This lid closes the gearbox of a brush drive and supports two gears. We need 200,000 a year.

Datum: the output axis at (0, 0), heights from the case's seat. The case's rim is at 14.5 mm. Outside, it runs round three centres: radius 16.5 about (0, 0), 17.7 about (10.0, 15.4) and 13.4 about (20.8, 32.0). Its four bosses take 2.2 mm screws with 4.2 mm heads, at (14.1, −11.8), (−7.0, 25.2), (13.2, 45.2) and (35.8, 34.7).

The output gear is nylon and ends in a journal that reaches 16.8 high and tapers, from 3.88 mm across at the case's rim to 3.83 at its tip. It turns at 1,000 rpm, with up to 14 N on its teeth. The middle gear turns on a fixed 2 mm steel pin at (10.0, 15.4), 17 high, which needs its upper end held. That gear's end face has a gate stub at 3.2 mm radius, which must not rub on the lid.

A chassis edge stands at 18.8 high. Keep grease in and hair out.

The lid is also a bearing, so I mould it in acetal: the nylon journal can run straight in a 4.05 mm hole, with no bush.

The plate is 2.5 mm thick, which gives the journal 2.3 mm of bearing. Even the full 14 N would press only 14 / (3.83 × 2.3) = 1.6 MPa. It follows the case's rim, with lobes 6.8 mm across where the screws stand outside it. The screw heads are sunk 1.3 mm.

The middle gear's pin enters a seat of 1.98 mm, a light press. The pin is as high as the plate, so a small cap 0.9 mm high closes the seat and traps it. That makes 17.9 in all, below the chassis edge.

The journal's hole has such a cap too. If it went right through, the gap of about 0.1 mm all round the journal would let grease creep out and fine hair in. So the hole ends blind at 17 mm, 0.2 mm above the journal's tip, under a cap 0.9 mm high and 6.5 mm across.

Round the pin the underside has a groove 0.5 deep, from 4.4 to 9.4 mm across. The gear's end bears on the ring inside it, and the gate stub turns in the groove without touching.

The part in CadQuery (millimetres):

```python
"""Roller gear lid."""

import math
import cadquery as cq

SMALL_BOSS = 4.6
SMALL_CLEAR = 2.5
PIN = 2  # the ISO 2338 pin that carries the middle gear
PIN_SEAT = PIN - 0.02
SECOND_WHEEL = (0.6, 50, -0.4)
SECOND_PINION = (0.8, 12, 0.4)
ROLLER_GEAR = (0.8, 34, -0.4)
ROLLER_PINION = (0.6, 16, 0.4)
CASE_TOP = 14.5
LID_TOP = 17
THRUST_D = 4.4
GATE_RELIEF = (9.4, 0.5)
TRAIN_ANGLE = 57


def polar(r, angle, at=(0, 0)):
    return at[0] + r * math.cos(math.radians(angle)), at[1] + r * math.sin(math.radians(angle))


def centres(a, b):
    """Centre distance of two gears."""
    return a[0] * (a[1] + b[1]) / 2


ROLLER_SECOND = polar(centres(SECOND_PINION, ROLLER_GEAR), TRAIN_ANGLE)
ROLLER_MOTOR_AT = polar(centres(ROLLER_PINION, SECOND_WHEEL), TRAIN_ANGLE, ROLLER_SECOND)
ROLLER_LID_SCREWS = [polar(18.4, -40), polar(19.6, 150, ROLLER_SECOND), polar(15.2, 120, ROLLER_MOTOR_AT), polar(15.2, 10, ROLLER_MOTOR_AT)]


def oval(plane, a, ra, b, rb):
    """The outline of a belt round two circles."""
    way = math.degrees(math.atan2(b[1] - a[1], b[0] - a[0]))
    spread = math.degrees(math.acos((ra - rb) / math.dist(a, b)))
    return (
        plane.moveTo(*polar(rb, way - spread, b))
        .threePointArc(polar(rb, way, b), polar(rb, way + spread, b))
        .lineTo(*polar(ra, way + spread, a))
        .threePointArc(polar(ra, way + 180, a), polar(ra, way - spread, a))
        .close()
    )


def roller_case(z0, z1, by=0):
    bottom = cq.Workplane("XY", origin=(0, 0, z0))
    lower = oval(bottom, (0, 0), 16.6 + by, ROLLER_SECOND, 17.8 + by).extrude(z1 - z0)
    upper = oval(bottom, ROLLER_SECOND, 17.8 + by, ROLLER_MOTOR_AT, 13.5 + by).extrude(z1 - z0)
    return lower.union(upper)


under = cq.Workplane("XY", origin=(0, 0, CASE_TOP))
top = cq.Workplane("XY", origin=(0, 0, LID_TOP))
thickness = LID_TOP - CASE_TOP

lid = roller_case(CASE_TOP, LID_TOP, -0.1).union(
    under.pushPoints(ROLLER_LID_SCREWS).circle((SMALL_BOSS + 2.2) / 2).extrude(thickness)
)
lid = (
    lid.copyWorkplane(top)
    .pushPoints(ROLLER_LID_SCREWS)
    .cboreHole(SMALL_CLEAR, SMALL_BOSS, LID_TOP - (CASE_TOP + 1.2))
)

# blind seats trap the pins
lid = lid.union(top.pushPoints([ROLLER_SECOND]).circle((PIN + 2.4) / 2).extrude(0.9))
lid = lid.cut(under.pushPoints([ROLLER_SECOND]).circle(PIN_SEAT / 2).extrude(thickness))

# The groove round a gear's pin, sunk into the face on which its hub bears.
across, depth = GATE_RELIEF
lid = lid.cut(
    under.center(*ROLLER_SECOND).circle(across / 2).circle(THRUST_D / 2).extrude(depth)
)

lid = lid.union(top.circle(6.5 / 2).extrude(0.9))  # closes the journal's hole
lid = lid.cut(under.circle(4.05 / 2).extrude(thickness))

result = lid
```
